Turned in by spanner, three of these bolts load the spring of a torque limiter and then hold its setting. Each runs in a 5/16-24 UNF hole through a nut 11.1 mm thick, counterbored 8.2 mm wide and 1.5 mm deep on the head side. Its tip pushes a steel plate of about 30 HRC, which cannot turn. Fully home, the tip must stand 3.2 mm beyond the nut and the head must act as the stop. A 63.5 mm barrel passes 8.2 mm from the bolt's axis. The push is 2.57 kN a bolt, and all three must share it evenly. The air is dry and dusty. The yearly need is 18,000.

At 18,000 a year a short headed bolt belongs on a cold header: 23MnB4, headed with its cup, trimmed to a hexagon, thread rolled, hardened to 38 HRC and zinc plated.

- **Length:** 14.3 mm under the head, which is the nut plus the 3.2 mm stroke. Lengths must match closely, or one bolt loads the spring more than the others.
- **Head:** 11.1 mm across flats and 5.2 mm high. Its corners reach 6.4 mm from the axis, so it turns clear of the barrel.
- **Under the head:** the thread ends one pitch short, within the nut's counterbore, so the head seats and the thread does not jam. A small flare joins neck and head.
- **Tip:** 5 mm across with a cup 4.2 mm wide and 1.2 mm deep. The narrow rim, about 5.8 mm², carries 2.57 kN at about 440 MPa. The plate yields only at some 700 MPa, so the rim does not bite into it and resists loosening by friction alone. To keep the setting, the head must be tightened on the nut.

The model, in build123d:

```python
"""Adjusting bolt."""

from math import radians, sqrt, tan
from build123d import *

INCH = 25.4
BOLT_D, BOLT_PITCH, BOLT_L = 5 / 16 * INCH, INCH / 24, 9 / 16 * INCH  # 5/16-24 UNF x 9/16
HEAD_AF = 7 / 16 * INCH
HEAD_H = 5.2
NECK_D, NECK_R = BOLT_D - 0.65 * BOLT_PITCH, 0.3  # the blank that the thread is rolled on
TIP_D, CUP_D, CUP_DEPTH = 5, 4.2, 1.2  # cup point


def bolt_blank():
    """Half section of the headed bolt, from the cup to the crown; z = 0 under the head."""
    flat, corners, neck = HEAD_AF / 2, HEAD_AF / sqrt(3), NECK_D / 2
    bevel = (corners - flat) * tan(radians(30))
    shank = [(0, CUP_DEPTH - BOLT_L), (CUP_D / 2, -BOLT_L), (TIP_D / 2, -BOLT_L), (neck, neck - TIP_D / 2 - BOLT_L), (neck, -NECK_R), (neck + NECK_R, 0)]
    return shank + [(corners, 0), (corners, HEAD_H - bevel), (flat, HEAD_H), (0, HEAD_H)]


with BuildPart() as bolt:
    with BuildSketch(Plane.XZ):
        Polygon(*bolt_blank(), align=None)
        Polygon((TIP_D / 2, -BOLT_L), (BOLT_D / 2, (BOLT_D - TIP_D) / 2 - BOLT_L), (BOLT_D / 2, -BOLT_PITCH), (TIP_D / 2, -BOLT_PITCH), align=None)  # thread
    revolve(axis=Axis.Z)
    with BuildSketch():
        RegularPolygon(HEAD_AF / 2, 6, major_radius=False)
    extrude(amount=BOLT_L, both=True, mode=Mode.INTERSECT)

result = bolt.part
```
